Cooling air for a patrol robot's electronics enters through a filter in the sloping front of its plastic body. Behind the filter something must hold it up, keep fingers out and take the screws of the outer cover. Heights run up the slope from the line of the two cover screws.

- Body wall: 3 mm ABS. Its opening, on the inside, is 306 mm wide and reaches from 6.4 to 54.1 mm.
- Filter: soft foam, 306 × 44 × 3 mm, loose in the opening.
- Cover: six windows, 28 wide and 36 high, 54 mm apart and centred at 31.5 mm. Its two M4 screws come from outside, 108 mm to each side of the middle, and need threads behind the wall.
- Free area for air: at least 4,500 mm².
- No 12 mm test finger may pass.
- It stays in place when the cover is off, and gets damp. One per robot, 200 a year.

This is a flat grille, so it is laser-cut from 1.52 mm 5052 aluminium, which stands damp without paint. There is no tool to pay for at 200 a year.

The plate measures 316 × 68 mm. It overlaps the opening by 5 mm at the sides, 7 above and 13 below, and is bonded to the wall's inside by that rim, so it stays when the cover comes off. The wider lower rim has two 5.4 mm holes, which take pressed-in M4 clinch nuts for the cover. Their centres lie 7 mm from the plate's lower edge, as an M4 clinch nut needs 6.9 mm, or the edge bulges and the nut holds less. A plate 67 mm high would leave only 6 mm there, 0.9 too little.

Behind each window stand three upright slots, 8 mm wide and 38 long. Eight millimetres stops the test finger, and the 2.5 mm webs between the slots hold the foam. The 18 slots give 18 × 290 = 5,200 mm² for air.

The model, in FreeCAD:

```python
"""Vent guard. y runs up the slope from its foot; the line of the cover screws lies at y = 32."""

import FreeCAD as App
import Part
from FreeCAD import Vector

VENTS, VENT_PITCH, VENT_UP, VENT_SIZE = 6, 54, 63.5, (28, 36)  # the cover's windows; VENT_UP is the y of their middle
VENT_PLATE = (316, 68)
VENT_PLATE_UP = 59  # the lower edge lies 7 below the clinch nuts' centres, which need 6.9
VENT_HOLES = [(-108, 32), (108, 32)]
THIN = 1.52


def slots(width, travel, z0, z1, spots=((0, 0),)):
    """Slotted holes along the plane's Y."""
    r, h = width / 2, travel / 2
    solids = []
    for x, y in spots:
        a = Vector(x + r, y - h, z0)
        b = Vector(x + r, y + h, z0)
        c = Vector(x - r, y + h, z0)
        d = Vector(x - r, y - h, z0)
        outline = Part.Wire([
            Part.LineSegment(a, b).toShape(),
            Part.Arc(b, Vector(x, y + h + r, z0), c).toShape(),
            Part.LineSegment(c, d).toShape(),
            Part.Arc(d, Vector(x, y - h - r, z0), a).toShape(),
        ])
        solids.append(Part.Face(outline).extrude(Vector(0, 0, z1 - z0)))
    return solids


VENT_SPOTS = [((k - (VENTS - 1) / 2) * VENT_PITCH, VENT_UP) for k in range(VENTS)]

width, length = VENT_PLATE
guard = Part.makeBox(width, length, THIN, Vector(-width / 2, VENT_PLATE_UP - length / 2, 0))
guard = guard.makeFillet(6, [e for e in guard.Edges if e.BoundBox.ZLength > THIN / 2])
cuts = slots(8, VENT_SIZE[1] - 6, 0, THIN, [(x + k * 10.5, y) for x, y in VENT_SPOTS for k in (-1, 0, 1)])
cuts += [Part.makeCylinder(5.4 / 2, THIN, Vector(x, y, 0)) for x, y in VENT_HOLES]  # M4 clinch nuts
guard = guard.cut(cuts)

result = guard
Part.show(result)
```
